- Four of these hold the magnet of an electromagnetic brake at its distance from a friction plate. They also guide the moving armature between the two and stop it from turning.
- Distance from friction plate to the magnet's pole face: 14.8, which includes the armature's 0.3 air gap.
- Magnet: blind seats 9 diameter, 5 deep from the pole face.
- Armature: 7.6 thick, slides along the sleeves in notches 9.3 wide, at radius 51.
- An M5 screw runs through each and clamps with about 5 kN.
- Side load: 16.5 N m at radius 51, or 324 N, which one sleeve may have to take alone.
- Magnetic field all round; it must not find a way past the air gap.
- 6,000 a year.

An ordinary steel sleeve would lead flux from magnet to armature past the gap and pull the armature sideways. Stainless 303 is practically non-magnetic and cuts freely, which suits 6,000 small turned parts a year.

The length is 14.8 + 5 = 19.8. It sets the air gap, so both ends are faced. The outside is 9.03: a 0.03 press in the seat, and 0.27 of play in the armature's notch, enough to slide without much rattle. On the notch's 7.6 thickness the full 324 N is under 5 MPa.

The bore is 5.5 for the M5 screw. The outer edges have 0.3 chamfers, which start the press fit and leave 32 mm² of end face. The screw's 5 kN puts 156 MPa on it, below what 303 yields at.

The part in CadQuery (millimetres):

```python
"""Spacer sleeve. Pressed into the magnet body down to the floor of its seat."""

import cadquery as cq

LEAD_IN = 0.6
CLEARANCE = {3: 3.4, 4: 4.5, 5: 5.5, 6: 6.6}
HOUSING_AT, HOUSING_L = 34, 238
WEB_TO = 40
PLATE_T = 2.8
DISC_T = 2.8
LINING_T = 2
LINING_BOND = 0.05
ARMATURE_T = 7.6
AIR_GAP = 0.3
SLEEVE_D = 9
SLEEVE_SEAT = 5
SLEEVE_TIGHT = 0.03
SHIELD_AT = HOUSING_AT + HOUSING_L
PLATE_AT = SHIELD_AT + WEB_TO
DISC_AT = PLATE_AT + PLATE_T + LINING_T + LINING_BOND
ARMATURE_AT = DISC_AT + DISC_T + LINING_BOND + LINING_T
BODY_AT = ARMATURE_AT + ARMATURE_T + AIR_GAP
SLEEVE_L = BODY_AT + SLEEVE_SEAT - PLATE_AT - PLATE_T

sleeve = (
    cq.Workplane("XY")
    .circle((SLEEVE_D + SLEEVE_TIGHT) / 2)
    .extrude(SLEEVE_L)
    .edges("%CIRCLE")
    .chamfer(LEAD_IN / 2)
    .faces(">Z")
    .workplane()
    .hole(CLEARANCE[5])
)

result = sleeve
```
